Background: a rack tape library has four pull-out magazines, each closed by a front panel. This panel also carries the round badge.

Datum: panel's middle on the magazine's end face; x toward the centre bezel, z outward.
- The bezel's edge lies at x 60.4, the rack's limit at x −61; the next panel's middle is 88.2 above or below. The face is flush with the bezel, at z 25.
- The magazine has four bosses for this panel, 4.8 in diameter and 5 high, with pilot holes for 2.2 mm screws, at (±29, ±24.9).
- Badge: 30 in diameter, 1 thick, glued near the middle.
- Air: 2 l/s passes inward.
- An operator's fingers, from the outer side (−x), draw out a magazine holding 2.4 kg, once it has sprung out by 10.
- Flame-retardant, indoors; 3,000 a year.

A box with many holes and a finger grip, thousands a year: this is injection moulded in PC-ABS V0, as a shell 119.5 x 85.8 x 25 mm with 2 mm walls and 0.5° of draft, open at the back.

Vents of 4.8 mm stand in a grid of 8.3 mm and are left out round the badge. Four of them serve as wells for the screwdriver, so no screw shows as a separate hole. The other 92 give 16.6 cm², and 2 l/s passes at about 1.2 m/s.

The wells run back to z 5, where a 2 mm floor sits on the magazine's bosses and takes the screws.

The badge lies in a seat 30.4 mm wide and 0.4 mm deep, which centres it and leaves 1.6 mm of wall. In the outer side a pocket 50 mm long and 17 mm deep, open to the back, takes the fingers. The mould's core shuts it off, so it needs no slide. The pocket's inner side leans outward by 3°, so it starts at x −56.25 at the back and still clears the wall's inner face by 0.46 mm at z 17. Starting 0.5 mm further out, it would stop short of that face from z 16.4 to 17 and leave a film up to 0.04 mm thick there, which can't be moulded cleanly.

The model, in CadQuery:

```python
"""Badge front."""

from math import hypot, radians, tan
import cadquery as cq

BEZEL = 25
DRAFT = 0.5
SKIN, VENT_D, VENT_PITCH = 2, 4.8, 8.3
VENT_SHIFT = VENT_PITCH / 2  # on the magazines, toward the bezel
MAG_FRONT = (119.5, 85.8)
BADGE_D = 30
FRONT_SCREWS, FRONT_BOSS = [(x, y) for x in (-3.5 * VENT_PITCH, 3.5 * VENT_PITCH) for y in (-3 * VENT_PITCH, 3 * VENT_PITCH)], 5  # driven through four of the vents
FINGER_POCKET = (50, 17)  # in a front's outer side


def bosses(places, d, height):
    """Drafted bosses, or the holes of core pins; d is at the root."""
    boss = cq.Solid.makeCone(
        d / 2, d / 2 - height * tan(radians(1.5 * DRAFT)), height,
        cq.Vector(0, 0, BEZEL), cq.Vector(0, 0, -1),
    )
    return cq.Workplane("XY").pushPoints(places).eachpoint(lambda loc: boss.moved(loc), True)


def front_shell(width, height):
    """A shell, open toward the chassis."""
    inside = (
        cq.Workplane("XY")
        .rect(width - 2 * SKIN, height - 2 * SKIN)
        .extrude(BEZEL - SKIN, taper=DRAFT)
    )
    return (
        cq.Workplane("XY")
        .rect(width, height)
        .extrude(BEZEL, taper=DRAFT)
        .faces(">Z").edges().chamfer(1)
        .cut(inside)
    )


def vents(columns, rows):
    return [
        ((i - (columns - 1) / 2) * VENT_PITCH, (j - (rows - 1) / 2) * VENT_PITCH)
        for i in range(columns)
        for j in range(rows)
    ]


pocket, deep = FINGER_POCKET
finger_pocket = (
    cq.Workplane("XY", origin=((SKIN - MAG_FRONT[0]) / 2, 0, 0))
    .rect(SKIN + 3, pocket)  # clears the wall's inner face over the whole depth, in spite of the taper
    .extrude(deep, taper=3)
)
vent_holes = (
    cq.Workplane("XY", origin=(0, 0, BEZEL))
    .pushPoints([(x + VENT_SHIFT, y) for x, y in vents(13, 9) if hypot(x, y) > BADGE_D / 2 + 6])
    .circle(VENT_D / 2)
    .extrude(-SKIN)
)
screw_holes = (
    cq.Workplane("XY", origin=(0, 0, FRONT_BOSS))
    .pushPoints(FRONT_SCREWS)
    .circle(2.5 / 2)
    .extrude(BEZEL - FRONT_BOSS)
)
badge_seat = (
    cq.Workplane("XY", origin=(VENT_SHIFT, 0, BEZEL))
    .circle((BADGE_D + 0.4) / 2)
    .extrude(-0.4)
)

result = (
    front_shell(*MAG_FRONT)
    .cut(finger_pocket)
    .cut(vent_holes)
    .union(bosses(FRONT_SCREWS, 7.8, BEZEL - FRONT_BOSS))
    .cut(bosses(FRONT_SCREWS, VENT_D + 0.1, BEZEL - FRONT_BOSS - SKIN))
    .cut(screw_holes)
    .cut(badge_seat)
)
```
